At the foot of a mill's vertical screw, a block has to steady the screw's end and stop the slide. The datum is the screw's axis at the block's lower face. A 608 bearing, 22 x 7 mm, sits on the screw from 8 to 15 mm up and must stay free to move lengthwise.

The carriage plate's face is 24 mm behind the axis, with M5 threads 17 mm to each side, 9 mm up, and two 4 mm dowels 8 mm to each side, 5 mm up, whose spacing may be 0.5 mm out. The slide's flat stop plate, 44 mm wide and reaching 23 mm behind the axis, comes down on two 15 mm rubber buffers with M4 studs that you carry; a stall brings up to 1,700 N. Bearing blocks leave 47 mm of width, and the slide passes 20 mm in front. 120 a year.

The stall load decides where the buffers go. I put them 15.5 mm behind the axis, only 8.5 mm from the carriage plate, so 1,700 N turns the block with just 14 N m. At 11 mm to each side they stand right at the edge of the bearing's seat without covering it.

The bearing sits in a 22 H7 seat, 11 mm deep from the 18 mm high block's top. That leaves 1 mm below the bearing for the screw to grow. A 17 mm hole lets the screw's end through.

Two long M5 screws pass from the front. The front face is 14 mm ahead of the axis, so their 5 mm heads still clear the slide by 1 mm. One dowel gets a reamed hole, the other a slot. It is milled from a sawn block of 6061, 44 mm wide, and powder coated, with the bearing's seat, the dowels' hole and slot, the threads and the back face masked: 0.06 to 0.1 mm of powder on its wall would close the seat by 0.12 to 0.2 mm and keep the bearing out.

CAD program (build123d, mm):

```python
"""Z floating block."""

from collections import namedtuple
from build123d import *

PLATE = 9.53  # 3/8 inch aluminium plate
LEAD_IN, EDGE_BREAK = 0.5, 0.3
CLEAR = {3: 3.4, 4: 4.5, 5: 5.5, 6: 6.6, 8: 9}
PITCH = {3: 0.5, 4: 0.7, 5: 0.8, 6: 1, 8: 1.25}
CORE = {3: 2.5, 4: 3.3, 5: 4.2, 6: 5, 8: 6.8}
SINK = {4: (8, 4.4), 5: (9.5, 5.4)}  # counterbores for cap screws: diameter, depth
CONE = {4: 9.2, 6: 13.7}  # countersinks for ISO 10642 heads
DOWEL_D = 4
DOWEL_HOLE = 7
DOWEL_SLOT = 5  # length of the slot, 4 H7 wide, for the second dowel of a pair
RAIL_H = 25
RAIL_SEAT = 1
BallScrew = namedtuple("BallScrew", "d lead journal drive tail fixed floating nut_d nut_l flange flats pcd bolt")
SFU1204 = BallScrew(12, 4, 10, 8, 8, (26, 8), (22, 7), 24, 40, 40, 30, 32, 4)
Z_STANDOFF = RAIL_H - RAIL_SEAT
Z_BLOCK_W = 44
Z_BUFFER_AT = (22, 15.5)
Z_FLOAT_FRONT, Z_FLOAT_PITCH, Z_FLOAT_H, Z_FLOAT_DOWELS = 14, 34, 18, (16, 5)
HIGH = (Align.CENTER, Align.CENTER, Align.MAX)
WAY = {"+X": (1, 0, 0), "-X": (-1, 0, 0), "+Y": (0, 1, 0), "-Y": (0, -1, 0), "+Z": (0, 0, 1), "-Z": (0, 0, -1)}
Holes = namedtuple("Holes", "name kind size side mouths depth through along", defaults=[None])


def grid(dx, dy, x=0, y=0):
    """The corners of a rectangle about (x, y); two points if one side is 0."""
    return list(dict.fromkeys((x + i * dx / 2, y + j * dy / 2) for i, j in ((-1, -1), (1, -1), (1, 1), (-1, 1))))


def rectangle(x0, x1, y0, y1, r=0):
    return [(x0, y0, r), (x1, y0, r), (x1, y1, r), (x0, y1, r)]


def holes(name, kind, size, side, level, points, depth, through=True):
    """Holes in the face that looks toward side and lies at level; points give the other two coordinates."""
    k = "XYZ".index(side[1])
    return Holes(name, kind, size, side, [(*p[:k], level, *p[k:]) for p in points], depth, through)


def plate_holes(name, kind, size, points, thickness=PLATE):
    return holes(name, kind, size, "+Z", thickness, points, thickness)


def dowel_holes(side, level, points):
    return holes("dowels", "dowel", DOWEL_D, side, level, points, DOWEL_HOLE, False)


def dowel_seats(side, level, pairs):
    """A hole takes the first dowel of each pair, and a slot that points at it the second, so that their distance may scatter."""
    rows = [dowel_holes(side, level, [first for first, _ in pairs])]
    for k, along in enumerate(("+X", "+Y")):
        if points := [second for first, second in pairs if second[k] != first[k]]:
            rows.append(holes("dowel slots", "slot", DOWEL_D, side, level, points, DOWEL_HOLE, False)._replace(along=along))
    return rows


def outline(corners):
    """A sketch from corners (x, y) or (x, y, radius), counter-clockwise."""
    with BuildSketch() as sketch:
        Polygon(*[c[:2] for c in corners], align=None)
        for x, y, *radius in corners:
            if radius and radius[0]:
                fillet(sketch.vertices().sort_by_distance((x, y, 0))[0], radius[0])
    return sketch.sketch


def prism(sketch, z0, z1, mode=Mode.ADD):
    extrude(Pos(0, 0, z0) * sketch, amount=z1 - z0, dir=(0, 0, 1), mode=mode)


def dowel_slot(width, depth):
    """The room of a slot along X, under z = 0, with its lead-in."""
    with BuildPart() as room:
        with BuildSketch(Plane.XY.offset(-EDGE_BREAK)) as section:
            SlotOverall(DOWEL_SLOT, width)
        extrude(amount=EDGE_BREAK - depth)
        extrude(section.sketch, amount=EDGE_BREAK, taper=-45)
    return room.part


def bore(table):
    """Cuts a table of holes in the piece that is being built."""
    for h in table:
        if h.kind == "slot":
            room = dowel_slot(h.size, h.depth)
            with Locations(*[Plane(mouth, WAY[h.along], WAY[h.side]) for mouth in h.mouths]):
                add(room, mode=Mode.SUBTRACT)
            continue
        with Locations(*[Plane(mouth, z_dir=WAY[h.side]) for mouth in h.mouths]):
            r = (CLEAR[h.size] if h.kind in ("sink", "cone") else h.size) / 2
            Cylinder(r, h.depth, align=HIGH, mode=Mode.SUBTRACT)
            if h.kind == "sink":
                Cylinder(SINK[h.size][0] / 2, SINK[h.size][1], align=HIGH, mode=Mode.SUBTRACT)
            if h.kind in ("seat", "dowel", "cone"):
                bevel = CONE[h.size] / 2 - r if h.kind == "cone" else LEAD_IN if h.kind == "seat" else EDGE_BREAK
                Cone(r, r + bevel, bevel, align=HIGH, mode=Mode.SUBTRACT)
            if h.kind != "tap" and h.size <= DOWEL_D and not h.through:  # the drill's point
                with Locations((0, 0, -h.depth)):
                    Cone(0, r, 0.6 * r, align=HIGH, mode=Mode.SUBTRACT)
            if h.kind == "tap" and not h.through:
                Cylinder(CORE[h.size] / 2, h.depth + 2 * PITCH[h.size], align=HIGH, mode=Mode.SUBTRACT)


Z_BUFFERS = grid(Z_BUFFER_AT[0], 0, 0, Z_BUFFER_AT[1])
Z_FLOAT_OUTLINE = rectangle(-Z_BLOCK_W / 2, Z_BLOCK_W / 2, -Z_FLOAT_FRONT, Z_STANDOFF, 1)
Z_FLOAT_SCREWS, Z_FLOAT_DOWEL_POINTS = grid(Z_FLOAT_PITCH, 0, 0, Z_FLOAT_H / 2), grid(Z_FLOAT_DOWELS[0], 0, 0, Z_FLOAT_DOWELS[1])
Z_FLOAT_HOLES = [plate_holes("screw end", "drill", 17, [(0, 0)], Z_FLOAT_H),
                 holes("bearing", "seat", SFU1204.floating[0], "+Z", Z_FLOAT_H, [(0, 0)], 11, False),
                 holes("buffers", "tap", 4, "+Z", Z_FLOAT_H, Z_BUFFERS, 8, False),
                 holes("foot screws", "drill", CLEAR[5], "+Y", Z_STANDOFF, Z_FLOAT_SCREWS, Z_FLOAT_FRONT + Z_STANDOFF),
                 *dowel_seats("+Y", Z_STANDOFF, [Z_FLOAT_DOWEL_POINTS])]
corners = Z_FLOAT_OUTLINE
thickness = Z_FLOAT_H
table = Z_FLOAT_HOLES
windows = ()
rim = 0

with BuildPart() as piece:
    prism(outline(corners), 0, thickness)
    if rim:
        chamfer(piece.edges().filter_by(Plane.XY), rim)
    for opening in windows:
        prism(outline(opening), 0, thickness, Mode.SUBTRACT)
    bore(table)

result = piece.part
```
